On a sausage stuffer the meat cylinder hinges on two low pegs and swings upright until it clicks onto two more, 138 mm higher. This piece, one on each side, is fixed to the cylinder (143 mm outside diameter) and receives the upper peg, 16 mm in diameter, which stands 10 mm inward from a frame face 84 mm from the cylinder's axis. The cylinder swings forward, toward its outlet, so the peg enters from that side, and the piece must stop the swing with the cylinder vertical. The lower pegs are to carry all the downward thrust. A spring strip 7 mm wide that holds the peg in is welded inside the piece: its 12 mm foot lies 25 to 37 mm behind the peg's axis, 18.5 mm above it. A hand leaning on the nozzle puts 46 N on each piece. Washed daily; 6,000 a year.

The slot lies level and opens toward the outlet, and its round end meets the peg when the cylinder stands vertical. It is 17 mm wide, so there is 0.5 mm above and below the peg and the lower pegs keep the thrust. The peg comes in on an arc of 138 mm radius, which at the mouth is 0.9 mm off a straight line. The mouth flares to 23 mm, which takes that and some misalignment.

Forces are small, so 1.5 mm 304 is ample. I cut it flat, bend it to a channel 40 mm wide and weld it on. The inside of the upper leg is then 18.5 mm above the peg, where the spring's foot belongs, and the channel runs back 40 mm to give the foot its full seat.

The legs lie across the cylinder, so their edges are cut to its 71.5 mm radius. The web clears the frame by 1 mm.

The part in CadQuery (millimetres):

```python
"""Latch bracket."""

import cadquery as cq

INSIDE = 84  # half the room between the uprights
BORE, WALL_T = 140, 1.5
CYLINDER_R = BORE / 2 + WALL_T
BRACKET_W, BRACKET_T, BRACKET_BEND, BRACKET_Y = 40, 1.5, 1.5, INSIDE - 1
PEG_D, SLOT_W, SLOT_STRAIGHT, SLOT_MOUTH, SLOT_FLARE = 16, 17, 3, 16, 3
LATCH_BACK = 40


def channel(length, depth):
    """A bent channel along Y: its outer face lies on z = 0."""
    outer = BRACKET_BEND + BRACKET_T
    inside = (
        cq.Workplane("XY", origin=(0, 0, BRACKET_T))
        .box(BRACKET_W - 2 * BRACKET_T, length, depth, centered=(True, False, False))
        .edges("|Y and <Z")
        .fillet(BRACKET_BEND)
    )
    return (
        cq.Workplane("XY")
        .box(BRACKET_W, length, depth, centered=(True, False, False))
        .edges("|Y and <Z")
        .fillet(outer)
        .cut(inside)
    )


def peg_slot():
    """Opens toward -Y, with a flared mouth; its round end seats on the peg."""
    r, end = SLOT_W / 2, (PEG_D - SLOT_W) / 2
    return (
        cq.Workplane("XY")
        .moveTo(-r, end)
        .lineTo(-r, -SLOT_STRAIGHT)
        .lineTo(-r - SLOT_FLARE, -SLOT_MOUTH)
        .lineTo(r + SLOT_FLARE, -SLOT_MOUTH)
        .lineTo(r, -SLOT_STRAIGHT)
        .lineTo(r, end)
        .threePointArc((0, end + r), (-r, end))
        .close()
        .extrude(BRACKET_T)
    )


def bracket(back, depth):
    """The peg stands on Z; the legs rise to the cylinder."""
    return channel(SLOT_MOUTH + back, depth).translate((0, -SLOT_MOUTH, 0)).cut(peg_slot())


# the legs are cut to the cylinder
cylinder = (
    cq.Workplane("YZ", origin=(0, 0, BRACKET_Y))
    .circle(CYLINDER_R)
    .extrude(BRACKET_W, both=True)
)

result = bracket(LATCH_BACK, 25).cut(cylinder)
```
